If a robot overruns its shoulder range, a sliding dog in the top of the arm meets a fixed screw head and passes the blow to one of two urethane blocks, each 45 × 30 × 15 mm. Taken from the arm's top face and the pocket's centre, the pocket is 52 mm along the arm, 100 mm across it and 24 mm deep, its upright corners rounded to 4 mm, under a 4 mm plate with a slot 16 × 76 mm; the dog must slide 17 mm each way across the arm. The screw heads, 16 mm in diameter, reach down to 2 mm above the arm, the robot's base lies 12 mm above it, and contact comes with the head's centre 27.8 mm to the side, at about 12 kN. 500 a year, in grease.

The blow lands above the arm and the blocks push back below it, so the dog wants to tip. Two runners, 66 mm long and about 6 mm wide, keep it level between the pocket's floor and the plate. In a 100 mm pocket that length also gives the 17 mm of travel each way.

Between the runners stands a web 10.6 mm thick. It leaves 44.7 mm for each 45 mm block, so both are lightly squeezed and the dog rests in the middle without play.

The head is 14 × 39.6 mm, which puts its side 8 mm from the centre of the screw head at contact. It ends 9 mm above the arm, 3 mm short of the base.

Its root on the web is only 14 × 10.6 mm. With 12 kN at 10.2 mm above it, bending reaches about 470 MPa, too much for mild steel. The dog is therefore milled from tempered 42CrMo4.

CAD program (CadQuery, mm):

```python
"""Shoulder stop dog."""

import math
import cadquery as cq

SHOULDER_RANGE = 130
SHOULDER_OVERRUN = 1  # degrees from each end of the range to its stop
CAP_HEAD = {3: (5.5, 2.5), 4: (7, 3), 5: (8.5, 4), 6: (10, 5), 8: (13, 6), 10: (16, 8)}  # ISO 4762: diameter, key
BRACKET_T = 4
STOP_RADIUS, STOP_ANGLE = 101, 147  # the shoulder's stop screws, from straight ahead
STOP_SCREW = 10


class Stop:
    """A dog of tempered steel that slides across the inner link between two urethane buffers: the places of the dog and of its head, its top, its travel each way, the length of a buffer."""

    def __init__(self, x, head_x, top, travel, buffer_l):
        self.x = x
        self.head_x = head_x
        self.top = top
        self.travel = travel
        self.buffer_l = buffer_l


SHOULDER_STOP = Stop(98, 98, 9, 17, 45)
BUFFER_PRELOAD = 0.3
BUFFER_ROOM = (40, 20)  # into which it bulges
DOG_L, DOG_RUNNER, DOG_CORNER, DOG_PLAY = 66, 6, 4, 0.2  # a runner on each side of the buffers keeps the dog from tipping
DOG_HEAD, DOG_EDGE = 14, 1


def polar(radius, degrees):
    return radius * math.cos(math.radians(degrees)), radius * math.sin(math.radians(degrees))


def above(z):
    return cq.Workplane("XY", origin=(0, 0, z))


POCKET_W, POCKET_FLOOR = BUFFER_ROOM[0] + 2 * DOG_RUNNER, -BRACKET_T - BUFFER_ROOM[1]
DOG_DECK = -BRACKET_T - DOG_PLAY


def dog_web(stop):
    """From the middle of the dog to the seat of a buffer."""
    return DOG_L / 2 + stop.travel - stop.buffer_l + BUFFER_PRELOAD


def dog_head(stop):
    """What the stop screws meet, about the middle of the dog."""
    rear, front = stop.head_x - stop.x - DOG_HEAD / 2, stop.head_x - stop.x + DOG_HEAD / 2
    half = round(polar(STOP_RADIUS, STOP_ANGLE - SHOULDER_RANGE - SHOULDER_OVERRUN)[1] - CAP_HEAD[STOP_SCREW][0] / 2, 1)
    return (
        above(DOG_DECK)
        .polyline([(rear, -half), (front, -half), (front, half), (rear, half)])
        .close()
        .extrude(stop.top - DOG_DECK)
        .edges("|Z")
        .fillet(DOG_EDGE)
    )


def dog_sole(stop):
    """Two runners and the web between the buffers."""
    height = DOG_DECK - POCKET_FLOOR
    rooms = (
        above(POCKET_FLOOR)
        .rarray(1, DOG_L + 2 * dog_web(stop), 1, 2)
        .rect(BUFFER_ROOM[0], DOG_L)
        .extrude(height)
        .edges("|Z")
        .fillet(DOG_CORNER)
    )
    return (
        above(POCKET_FLOOR)
        .rect(POCKET_W - DOG_PLAY, DOG_L)
        .extrude(height)
        .edges("|Z")
        .fillet(DOG_CORNER)
        .cut(rooms)
    )


stop = SHOULDER_STOP

result = dog_sole(stop).union(dog_head(stop))
```
